The free end of a ball screw needs steadying inside the hollow rod that slides over it. Design the bush that does this.

The screw ends in a journal 20 mm across and 18 long, measured from the end of its 40 mm thread. A 30 mm washer, clamped against the journal's end, closes the space. The rod's steel bore is 42 mm. The rod does not turn; the screw does, at up to 1500 rpm, while the rod travels 230 mm at up to 250 mm/s.

There is no steady side load, only the screw's own weight and whip. Air and grease must pass from one side to the other. Until the rod is fitted, the bush must also stop the ball nut, bored 40.4 mm, from running off the screw. Quantity: 400 a year.

Rubbing speed at the rod's bore reaches π x 0.042 x 25 = 3.3 m/s, with little load and only stray grease. Acetal runs on steel under those terms without scoring the bore.

The bush is 41.6 mm across, which leaves 0.2 mm all round in the rod and is still larger than the ball nut's bore. It is 17.7 mm long on an 18 mm journal and bored 20.2 mm. The washer therefore clamps the steel step and not the plastic, and the bush may turn on the journal as well as in the rod.

Four round flutes, cut 2.8 mm deep, let air and grease through as the rod moves. Chamfers of 1 mm on the outer edges help the rod slide on.

It is turned from rod, and the flutes are milled halfway from each end.

The part in CadQuery (millimetres):

```python
"""Tip bush."""

import cadquery as cq

EDGE = 0.5
LEAD_IN = 1  # chamfer where one piece enters another
TIP_D = 20
TIP_L = 18
TIP_BUSH_PLAY, TIP_BUSH_END_PLAY, FLUTES, FLUTE_D = 0.4, 0.3, 4, 8
ROD_ID = 42

d, length = ROD_ID - TIP_BUSH_PLAY, TIP_L - TIP_BUSH_END_PLAY
bush = (
    cq.Workplane("XY")
    .circle(d / 2)
    .circle((TIP_D + TIP_BUSH_PLAY / 2) / 2)
    .extrude(length)
    .edges(cq.selectors.RadiusNthSelector(-1))
    .chamfer(LEAD_IN)
    .edges(cq.selectors.RadiusNthSelector(0))
    .chamfer(EDGE)
)
flutes = (  # air and grease pass along the flutes
    cq.Workplane("XY")
    .polarArray(ROD_ID / 2 + 1, 0, 360, FLUTES)
    .circle(FLUTE_D / 2)
    .extrude(length)
)

result = bush.cut(flutes)
```
